- **Purpose:** holds two grease baffles and, behind them, two pre-filter cages across a kitchen hood.
- **Datum:** the line where the baffles' front faces meet their lower edges. Heights run up the slope, which leans 30° from upright with the fronts facing down.
- **Housings:** 1,220 mm apart; the rack spans the space between them.
- **Baffles:** 495 x 394 x 44 mm, centred 250.1 mm either side of the middle. They drain at their lower edge, at the centre and 152 mm each side.
- **Upper front stop:** the ceiling's edge, from 369.5 mm up.
- **Cages:** same width, 47.5 mm deep, windows 455 mm wide at heights 40–180 and 200–330 mm. Hooks at both sides, 24 mm high from 70 and 290 mm, have noses 14 mm lower.
- **Between baffles and cages:** 47.5 mm for a fire nozzle's spray.
- **Retainers:** separate angles, 490 mm long and centred on the baffles, welded into the rack 8 mm behind the baffles' backs. They stand 15 mm up from the ledge and hang 45 mm down from the top.
- **Behind:** the hood's upright back, 123 mm from the datum, measured level.
- **Below:** a gutter, welded to the front of the rack's lip, catches what drains from the filters.
- **Conditions:** hot grease, 250 Pa suction, weekly washing.
- 300 a year.

One folded section can carry both rows of filters: a ledge, a rear wall with windows, a top, and a lip at the lower front. It is 1.2 mm stainless 304, laser cut, folded and passivated after welding.

The inside depth is 44 + 47.5 + 47.5 = 139 mm, which fits in front of the hood's back. The inside height is 425 mm. A baffle lifted over the 12 mm lip reaches 406 mm, so it still has room above. Let down, it overlaps the ceiling's edge by 24.5 mm. The full 250 Pa would pull it back with 49 N, while its 2.4 kg press it forward with only 12 N, so the rack must not be used without the retainers.

The ledge slopes toward the lip, so grease collects in the fold; what lands behind the lower retainers runs round their ends. Six 30 mm wide notches cut through that fold, one under each baffle drain.

The rear wall's four windows match those of the cages. Its hook slots are 52 mm high: a hook with its nose takes 38 mm, which leaves 14 mm for finding the slot.

The model, in CadQuery:

```python
"""Filter rack. Lip, ledge and window wall of the filter bank

Drawn in the slope's own axes: from the datum, y runs up the slope and z toward the baffles' fronts; x = 0 is the middle."""

import cadquery as cq

T = 1.2
INNER = 610  # half the width between the side housings
LEVER = 3
RACK_H, RACK_D, RACK_LIP = 425, 139, 12
BAFFLE_W = 495
BAFFLE_DRAINS = (-152, 0, 152)
SIDE_PLAY = 2
WINDOWS = ((40, 180), (200, 330))
HOOK_YS = (70, 290)
HOOK_H = 24
HOOK_DROP = 14
FILTER_XS = [s * (T / 2 + SIDE_PLAY + BAFFLE_W / 2) for s in (-1, 1)]
CHEEK_X = FILTER_XS[1] + BAFFLE_W / 2 + LEVER

line = [(RACK_H, T), (RACK_H, -RACK_D), (0, -RACK_D), (0, 0), (RACK_LIP, 0)]
other = [(RACK_H + T, T), (RACK_H + T, -RACK_D - T), (-T, -RACK_D - T), (-T, T), (RACK_LIP, T)]
outer_hook = CHEEK_X - LEVER - T / 2

rack = (
    cq.Workplane("YZ")
    .workplane(offset=-INNER)
    .polyline(line + other[::-1])
    .close()
    .extrude(2 * INNER)
)
for corners, radius in ((line[1:-1], T), (other[1:-1], 2 * T)):
    for y, z in corners:
        rack = rack.edges(cq.selectors.NearestToPointSelector((0, y, z))).fillet(radius)

ledge = cq.Workplane("XY", origin=(0, 0, -RACK_D))
for bottom, top in WINDOWS:
    rack = rack.cut(
        ledge.pushPoints([(x, (bottom + top) / 2) for x in FILTER_XS])
        .rect(BAFFLE_W - 40, top - bottom)
        .extrude(-T)
        .edges("|Z")
        .fillet(3)
    )

hook_slot = HOOK_H + 2 * HOOK_DROP
for x, width in ((-outer_hook, 7), (0, 12), (outer_hook, 7)):  # for the cages' hooks
    rack = rack.cut(
        ledge.pushPoints([(x, y + hook_slot / 2) for y in HOOK_YS])
        .rect(width, hook_slot)
        .extrude(-T)
    )

# drains under the baffles' own, through the vee between ledge and lip
rack = rack.cut(
    cq.Workplane("XY", origin=(0, 0, -6))
    .pushPoints([(x + drain, 0) for x in FILTER_XS for drain in BAFFLE_DRAINS])
    .box(30, 8, 20)
)

result = rack
```
